We lock a steel nut on a ball screw with an M6 x 6 set screw, but its hardened point would bruise the screw's thread. Design the small piece that goes between them.

It drops through the nut's M6 tapped hole, whose core is 4.92 mm across. The hole runs radially, 9 mm from the nut's corner to the crests of the screw's M30 x 1.5 thread. The set screw follows it in and must end below the corner. Tightening is to 4 N m, about 3.3 kN. The piece has to grip by friction, leave the steel thread unmarked, and let go when the set screw is backed off. Some oil and coolant mist reach it. Quantity: 2,000 a year.

The piece must give way before the steel thread does, yet not crumble or rust. Phosphor bronze does that. Under 3.3 kN the mean pressure is 3,300 / 18.1 = 182 MPa. The thread's crests touch only part of the face, so the local pressure is far higher and the bronze beds into them.

It is a plain disc, 4.8 mm across, which passes the 4.92 mm core with 0.12 mm to spare. At 2.5 mm thick, it and the 6 mm set screw take 8.5 mm of the 9 mm hole, so the screw ends 0.5 mm below the corner.

Both ends are alike, so it cannot go in the wrong way round. It is turned and parted from rod, then tumbled to remove burrs that could catch in the thread.

The part in build123d (millimetres):

```python
"""Set piece."""

from build123d import *

SLUG_D, SLUG_L = 4.8, 2.5
UP = (Align.CENTER, Align.CENTER, Align.MIN)

with BuildPart() as slug:
    Cylinder(SLUG_D / 2, SLUG_L, align=UP)

result = slug.part
```
